For the end of a robot thumb, five a year. It hinges on the link below; take the hinge as datum, with x its axis, z outward and the pad facing −y.

The link's two cheeks fill x 3.6 to 6.3 on either side at radius 6.5, and hold bushes for a 3 mm pin, 18 mm long, which must stay fixed in the tip. The link's palm side is cut back by 61°, and the tip should bend 100° before it stops. A 0.55 mm cord at x −2 comes from a fixed drum of 4.3 mm radius at the other end of the link and crosses over; the tip must turn by the same angle as the link does. The cord stretches, so it must be possible to tighten it with a screwdriver. A return spring's 0.5 mm leg points outward at x 2.7, y 4.5.

The pad presses with 3 N, 14 mm from the hinge. Reach from the hinge: 28 mm at most.

Equal angles need equal drums, so the tip has a drum with the cord at 4.3 mm between the link's cheeks. At 3 N the cord carries 3 x 14 / 4.3 = 10 N, plus up to 3 N for the spring. That is little, so printed PA12 will do, and it forms dome, drum and crossing holes in one piece.

From the drum the cord passes a straight 1.4 mm hole to a notch in the back, then a second one to a clamp in the side at z 12. There it takes two turns under the head of a 2.2 mm tapping screw, sunk in a 2 mm deep counterbore. Loosen the screw, pull the tail, tighten it again.

Two ears outside the cheeks, each with 0.3 mm of gap, hold the pin in 2.95 mm bores. The palm side is cut back by 39°, which with the link's 61° gives the 100°. The body is 19 x 16 mm and ends in a dome 25 mm from the hinge.

CAD program (CadQuery, mm):

```python
"""Thumb tip."""

import math
import cadquery as cq

TIP_L = 25
LINK_W = 19
SHELL_R = 6.5
LINK_T = 16
END_RANGE = 78
BARREL_R, GAP, LEAD_IN = 6.5, 0.3, 0.3
CHEEK = (3.6, 6.3)  # the leaves that hold a joint's bearings, from the middle outward
EAR = (CHEEK[1] + GAP, LINK_W / 2)
PIN_HOLE = 2.95
TIP_DRUM = (0.7, CHEEK[0] - GAP)
TIP_CORD_X = 2
DRUM_RIM, DRUM_GROOVE, CORD_D, CORD_HOLE, KNOT_D = 0.6, 1, 0.55, 1.4, 3
CLAMP_D, CLAMP_DEEP, CLAMP_PILOT, CLAMP_PILOT_L = 5.6, 2, 1.7, 7.2  # a coupling cord takes two turns round a 2.2 x 6.5 tapping screw, is drawn taut by its tail, and clamped by the head
TIP_CLAMP_Z = 12
JOINT_SPRING = (0.5, 4.5, 4, 35, 9)
COIL_GAP, LEG_PLAY = 0.05, 0.3
END_SPRING_X = -1.6
THUMB_DRUM = (-TIP_DRUM[1], -TIP_DRUM[0])
THUMB_DRUM_R = 4.3
X = cq.Vector(1, 0, 0)
Z = cq.Vector(0, 0, 1)


def sin(angle):
    return math.sin(math.radians(angle))


def cos(angle):
    return math.cos(math.radians(angle))


def tan(angle):
    return math.tan(math.radians(angle))


def both(leaf):
    """A span along x and its mirror image."""
    return [(-leaf[1], -leaf[0]), leaf]


def rod(start, end, d):
    start = cq.Vector(start)
    way = cq.Vector(end) - start
    return cq.Workplane(cq.Plane(origin=start, normal=way)).circle(d / 2).extrude(way.Length)


def block(xs, ys, zs):
    return cq.Workplane("XY", origin=(xs[0], ys[0], zs[0])).box(
        xs[1] - xs[0], ys[1] - ys[0], zs[1] - zs[0], centered=False
    )


def lead_in(mouth, inward, d, size=LEAD_IN):
    return cq.Workplane(obj=cq.Solid.makeCone(d / 2 + size, d / 2, size, cq.Vector(mouth), inward))


def link_section(corner, scale=1):
    return cq.Sketch().rect(LINK_W * scale, LINK_T * scale).vertices().fillet(corner * scale)


def joint_end(z, way, wedge, leaves):
    """What is cut from a link's end at z (way: 1 its far end, -1 its near end). The back is left square and stops the straight joint; the palm side
    is cut back by wedge and stops the bent one. leaves: the link's own barrels (span, radius); between them is room for the other link's."""
    edge = LINK_W
    waste = (
        cq.Workplane("YZ", origin=(-edge, 0, 0))
        .polyline([(0, z), (edge, z), (edge, z + way * edge), (-edge, z + way * edge), (-edge, z - way * edge * tan(wedge))])
        .close()
        .extrude(2 * edge)
    )
    ends = [-edge, *[x for span, _ in leaves for x in span], edge]
    for x0, x1 in zip(ends[::2], ends[1::2]):
        if x1 > x0:
            waste = waste.union(rod((x0, 0, z), (x1, 0, z), 2 * (BARREL_R + GAP)))
    for (x0, x1), radius in leaves:
        waste = waste.cut(rod((x0, 0, z), (x1, 0, z), 2 * radius))
    return waste


def spring_rise(spring):
    return spring[2] * (spring[0] + COIL_GAP)


def leg_way(spring, x, z, way):
    """Start, end and diameter of the hole for the leg of a spring at x and z: way is 1 for the leg in the farther link."""
    start = cq.Vector(x + way * spring_rise(spring) / 2, spring[1], z)
    return start, start + Z * (way * (spring[4] + 0.5)), spring[0] + LEG_PLAY


def cord_clamp(floor, out):
    """The counterbore and pilot hole of a clamp screw, whose head bears at floor."""
    return rod(floor, floor + out * LINK_T, CLAMP_D).union(rod(floor, floor - out * CLAMP_PILOT_L, CLAMP_PILOT))


def cord_groove(x, radius, rim):
    """The groove round the palm side of a drum at x."""
    side = cq.Workplane("YZ", origin=(x - DRUM_GROOVE / 2, 0, 0))
    core = side.circle(radius - CORD_D / 2).extrude(DRUM_GROOVE)
    return side.center(-LINK_T / 2, 0).rect(LINK_T, 2 * (rim + GAP)).extrude(DRUM_GROOVE).cut(core)


def tip_knot(x, radius):
    """From the drum in a tip to the notch in its back."""
    return [cq.Vector(x, -1, radius + 0.6), cq.Vector(x, 6.4, 2.2)]


TIP_CLAMP = cq.Vector(CLAMP_DEEP - LINK_W / 2, 0, TIP_CLAMP_Z)
TIP_RETURN = [cq.Vector(-TIP_CORD_X, 7.2, 2.8), TIP_CLAMP + cq.Vector(-0.6, 1.6, -1.4)]  # the thumb's coupling cord goes on from the notch to its clamp
THUMB_TIP_HOLES = [leg_way(JOINT_SPRING, -END_SPRING_X, 0, 1), (*tip_knot(-TIP_CORD_X, THUMB_DRUM_R)[::-1], CORD_HOLE), (*TIP_RETURN[::-1], CORD_HOLE)]


def domed_tip(drum, radius, holes):
    """The last link of a finger or the thumb, with a drum over a span of x; its spring lies on the other side."""
    dome, x = TIP_L - LINK_W / 2, sum(drum) / 2
    knot = tip_knot(x, radius)
    sections = [
        link_section(SHELL_R, cos(a)).moved(cq.Location(cq.Vector(0, 0, dome + LINK_W / 2 * sin(a))))
        for a in range(0, 90, 12)
    ]
    tip = (
        cq.Workplane("XY", origin=(0, 0, -BARREL_R))
        .placeSketch(link_section(SHELL_R))
        .extrude(dome + BARREL_R)
        .union(cq.Workplane("XY").placeSketch(*sections).loft())
        .cut(joint_end(0, -1, END_RANGE / 2, [(both(EAR)[0], BARREL_R), (drum, radius + DRUM_RIM), (EAR, BARREL_R)]))
        .cut(cord_groove(x, radius, radius + DRUM_RIM))
        .cut(block((x - KNOT_D / 2, x + KNOT_D / 2), (knot[1].y - 0.6, LINK_T), (0, KNOT_D + 0.5)))  # notch in which the cord turns toward its clamp
        .cut(rod((-LINK_W, 0, 0), (LINK_W, 0, 0), PIN_HOLE))
        .cut(lead_in((LINK_W / 2, 0, 0), X * -1, PIN_HOLE))
    )
    for start, end, d in holes:
        tip = tip.cut(rod(start, end, d))
    return tip


result = domed_tip(THUMB_DRUM, THUMB_DRUM_R, THUMB_TIP_HOLES).cut(cord_clamp(TIP_CLAMP, X * -1))
```
